The hub joins a motor shaft to rotors that users push on and pull off by hand. Heights in mm from the face on which the rotor sits.

- Motor shaft: 3.175 diameter, plain, chamfered 0.3, its tip at −5.3. The motor's boss ends at −12.4.
- Rotor: a rubber bush with a 2.95 bore, 13 long, and an inner bead of 2.1 bore at about +8. It should click home there and sit at a fixed height.
- A rubber cover lies below: an 11 mm hole, its edge at −3.2. The hub should roof that hole, and moves by 1 mm against it.
- 5,000 rpm; up to 34 N mm of torque; up to 25 N straight along the axis.
- Spills, and wiping with ethanol.
- 30,000 a year.

Bore and pin must run true to each other at 5,000 rpm, and the surface gets wet, so the hub is turned from free-cutting stainless 303. The pin is cut with the finished shank held in a collet.

- *Shaft end:* a 3.15 mm bore, 6 mm deep, is pressed on 0.025 tight until the shaft's chamfer meets its end. That sets the height. At this fit the 1.2 mm wall yields a little, so a hub is pressed on only once.
- *Collar:* 13 mm wide and 1.5 thick. It seats the rotor and overhangs the cover's hole by 1 mm all round, with 1.7 mm of height to spare.
- *Pin:* 3.2 mm, which makes the bush 0.25 tight, and 12 mm long with a chamfered tip.
- *Groove:* 2.4 mm at its floor, centred at +8 for the bead. Its flanks slope at about 30° to the axis, so a straight pull lifts the bead out without cutting it.

The model, in build123d:

```python
"""Drive hub. Its origin is the collar's top, where the rotor sits. It is pressed on until the shaft's chamfer meets the end of the reamed bore."""

from build123d import *

HUB_L = 11.5
HUB_D = 5.5
HUB_BORE = 3.15
HUB_BORE_L = 6
HUB_LEAD = 0.3
COLLAR_D, COLLAR_H, SPIGOT_D, SPIGOT_L, GROOVE_D, GROOVE_Z, GROOVE_W = 13, 1.5, 3.2, 12, 2.4, 8, (1.1, 2.5)  # the groove's width at floor and mouth


def outline(*corners):
    """A polygon; a third number rounds that corner."""
    with BuildSketch() as s:
        Polygon(*[c[:2] for c in corners], align=None)
        for x, y, radius in (c for c in corners if len(c) == 3):
            fillet(s.vertices().sort_by_distance((x, y, 0))[0], radius)
    return s.sketch


def spun(*corners):
    """An outline of (radius, height), revolved about Z."""
    with BuildPart() as p:
        with BuildSketch(Plane.XZ):
            add(outline(*corners))
        revolve(axis=Axis.Z)
    return p.part


def pin_profile():
    """Radius and height of the hub's pin, from its tip to the collar."""
    pin, groove, (floor, mouth) = SPIGOT_D / 2, GROOVE_D / 2, (w / 2 for w in GROOVE_W)
    return [(pin - 0.6, SPIGOT_L), (pin, SPIGOT_L - 1.2), (pin, GROOVE_Z + mouth), (groove, GROOVE_Z + floor), (groove, GROOVE_Z - floor), (pin, GROOVE_Z - mouth)]


bore, depth = HUB_BORE / 2, HUB_BORE_L - HUB_L
with BuildPart() as p:
    add(spun((0, -HUB_L), (HUB_D / 2 - 0.3, -HUB_L), (HUB_D / 2, 0.3 - HUB_L), (HUB_D / 2, -COLLAR_H, 0.4), (COLLAR_D / 2 - 0.3, -COLLAR_H), (COLLAR_D / 2, 0.3 - COLLAR_H),
             (COLLAR_D / 2, -0.5), (COLLAR_D / 2 - 0.5, 0), (SPIGOT_D / 2, 0, 0.2), *reversed(pin_profile()), (0, SPIGOT_L)))
    add(spun((0, -HUB_L), (bore + HUB_LEAD, -HUB_L), (bore, HUB_LEAD - HUB_L), (bore, depth), (1.5, depth), (1.5, depth + 0.5), (0, depth + 1.05)), mode=Mode.SUBTRACT)

result = p.part
```
